On a screw-driving robot each work table runs along a slot in the deck, under a fixed cover strip. We need the piece that carries the table round that strip.

Heights are from the deck's top, and x from the strip's centreline. The strip is 65 mm wide and fills the height from 12 to 19.5 mm. Below it a moving neck, 10 mm thick and 100 mm long, ends at 3 mm, with M4 threads in its top at y = -35, 0 and 35. Above, two crossbars rest at 23 mm, at y = ±45. The fixture is located by 5 mm shoulder screws at (-37.5, -45) and (37.5, 45), placed within 0.02 mm. Their shoulders reach 6.5 mm in, followed by 6 mm of M4 thread. Plain M4 screws hold it at the other two corners.

The table carries 10 kg and brakes at 4 m/s². Indoor use; 600 a year.

The load has to pass on both sides of a 65 mm strip, so the piece is a channel: 83 × 100 × 21 mm, with a 67 mm wide trough. That leaves 1 mm beside the strip and 1.5 mm under it. The underside stays 2 mm above the deck.

I mill it from 6061-T6 and leave it bare. The two fitted holes must lie within 0.02 mm, and milling lets me ream both in one set-up.

The walls are 8 mm thick, with the screws in their middle. A 5 mm hole leaves 1.5 mm on each side, which is enough for a 10 kg table braking with about 40 N. The reamed part is 7 mm deep for a 6.5 mm shoulder, and the M4 thread continues to 15 mm.

The neck sits in a groove 10.06 mm wide and 1 mm deep, which sets the saddle square to the track. The floor is 8.5 mm thick, so the three M4 heads sink 4.5 mm and stay clear of the strip.

The part in build123d (millimetres):

```python
"""Saddle. z = 0 is its underside, 2 mm above the deck's top."""

from build123d import *

PITCH = {3: 0.5, 4: 0.7, 5: 0.8, 6: 1.0, 8: 1.25}  # ISO coarse threads
CLEAR = {3: 3.4, 4: 4.5, 5: 5.5, 6: 6.6, 8: 9.0}  # ISO 273 medium
HEAD_ROOM = {3: 6.5, 4: 8.0, 5: 10.0, 8: 14.0}  # counterbores
SINK = {3: 4, 4: 4.5, 5: 13}  # their depths
DOWEL = 4
DOWEL_DEEP = 10
LEAD_IN = 0.4
NECK_T, NECK_KEY = 10, 1  # it is let into the saddle
STRIP_W = 65
SADDLE_W = 83
SADDLE_L = 100
SADDLE_H = 21
SADDLE_FLOOR = 8.5
NECK_SCREWS = (-35, 0, 35)
TABLE_SCREW_X, TABLE_RISERS = 37.5, (-45, 45)
FITTED_SCREWS, TABLE_SCREWS = ([(s * e * TABLE_SCREW_X, y) for e, y in zip((-1, 1), TABLE_RISERS)] for s in (1, -1))
FITTED_D = 5
FITTED_DEEP = 7
CUT = Mode.SUBTRACT
LOW, HIGH = (Align.CENTER, Align.CENTER, Align.MIN), (Align.CENTER, Align.CENTER, Align.MAX)
WAYS = {"+x": (1, 0, 0), "-x": (-1, 0, 0), "+y": (0, 1, 0), "-y": (0, -1, 0), "+z": (0, 0, 1), "-z": (0, 0, -1)}
ORIGIN = [(0, 0)]


def on(side, level, points=ORIGIN):
    """Places on the face that looks toward side; a point gives the other two coordinates."""
    k = "xyz".index(side[1])
    return [Plane((*p[:k], level, *p[k:]), z_dir=WAYS[side]).location for p in points]


def block(x, y, z, mode=Mode.ADD):
    """A box between pairs of coordinates; one number reaches that far to both sides."""
    spans = [sorted(s) if isinstance(s, tuple) else (-s, s) for s in (x, y, z)]
    with Locations(tuple((a + b) / 2 for a, b in spans)):
        Box(*(b - a for a, b in spans), mode=mode)


def drill(places, d, depth):
    with Locations(*places):
        Cylinder(d / 2, depth, align=HIGH, mode=CUT)


def tap(places, m, depth):
    """A blind thread, with its tapping drill three pitches deeper."""
    drill(places, m, depth)
    drill(places, round(m - PITCH[m] + 0.01, 1), depth + 3 * PITCH[m])


def sink(places, m, through, depth):
    """A clearance hole, counterbored for a cap screw."""
    drill(places, CLEAR[m], through)
    drill(places, HEAD_ROOM[m], depth)


def ream(places, d=DOWEL, depth=DOWEL_DEEP, beyond=0):
    """An H7 hole with its lead-in; the drill may go beyond the reamer."""
    drill(places, d, depth)
    if beyond:
        drill(places, d - 0.2, depth + beyond)
    with Locations(*places):
        Cone(d / 2, d / 2 + LEAD_IN, LEAD_IN, align=HIGH, mode=CUT)


with BuildPart() as part:
    Box(SADDLE_W, SADDLE_L, SADDLE_H, align=LOW)
    block(STRIP_W / 2 + 1, SADDLE_L, (SADDLE_FLOOR, SADDLE_H), CUT)
    sink(on("+z", SADDLE_FLOOR, [(0, y) for y in NECK_SCREWS]), 4, SADDLE_FLOOR, SINK[4])
    block(NECK_T / 2 + 0.03, SADDLE_L, (0, NECK_KEY), CUT)
    tap(on("+z", SADDLE_H, TABLE_SCREWS), 4, 9)
    ream(on("+z", SADDLE_H, FITTED_SCREWS), FITTED_D, FITTED_DEEP, beyond=0.6)
    tap(on("+z", SADDLE_H, FITTED_SCREWS), 4, FITTED_DEEP + 8)

result = part.part
```
